Needed: the hour hand of a small 24-hour watch with a dark dial, 3,000 a year. Heights are above the dial's face.

- It sits by friction on a turning pipe 1.20 mm in diameter, which ends at 0.50 mm. Nothing may stand above the pipe's end.
- The dial's hole is 1.6 mm wide. The hand must stay 0.1 mm clear of the dial's face.
- The minute hand turns above it, its lowest point at 0.60 mm.
- The hour marks begin 4.85 mm from the centre and should stay uncovered.
- A watchmaker presses the hand on, and may pull it off a few times in its life. It must not slip when the watch is set or dropped.

A grip on the pipe needs length, but a light blade should be thin. So the hand is stamped from 0.15 mm brass strip, and a pipe is drawn down from its hub by another 0.25 mm. That gives a seat of 0.40 mm. Flush with the movement's pipe, the hand then clears the dial by 0.10 mm at its own pipe and by 0.35 mm at the blade, and the minute hand by 0.10 mm.

The bore is sized to 1.185 mm, 0.015 mm tight. A hub of 2.1 mm leaves a ring of metal round the drawn pipe.

The blade is 4.2 mm long, which stops it 0.65 mm short of the marks. It is 0.8 mm wide, comes to a point over the last 0.5 mm, and is lacquered white against the dark dial. The die is small and should pay at 3,000 a year.

CAD program (CadQuery, mm):

```python
"""Hour hand. The blade's underside is z = 0, which lies 0.35 above the dial's face."""

import cadquery as cq

HOUR_PIPE_D = 1.2
HAND_T, HAND_POINT = 0.15, 0.5
TIGHT = 0.015  # friction fit of the hands, on watch pipes that hold 0.003 either way
HOUR_HAND = (4.2, 0.8, 2.1, HOUR_PIPE_D - TIGHT, 0.25)


def hand_outline(length, width):
    """The blade of a hand, pointing to +y."""
    return [(width / 2, 0), (width / 2, length - HAND_POINT), (0, length), (-width / 2, length - HAND_POINT), (-width / 2, 0)]


def hand(length, width, hub, seat, pipe):
    blade = cq.Workplane("XY").polyline(hand_outline(length, width)).close().extrude(HAND_T)
    sleeve = cq.Workplane("XY").circle((seat + HAND_T) / 2).extrude(-pipe)
    return (
        cq.Workplane("XY")
        .circle(hub / 2)
        .extrude(HAND_T)
        .union(blade)
        .union(sleeve)
        .faces(">Z")
        .workplane(origin=(0, 0, 0))
        .hole(seat)
    )


result = hand(*HOUR_HAND)
```
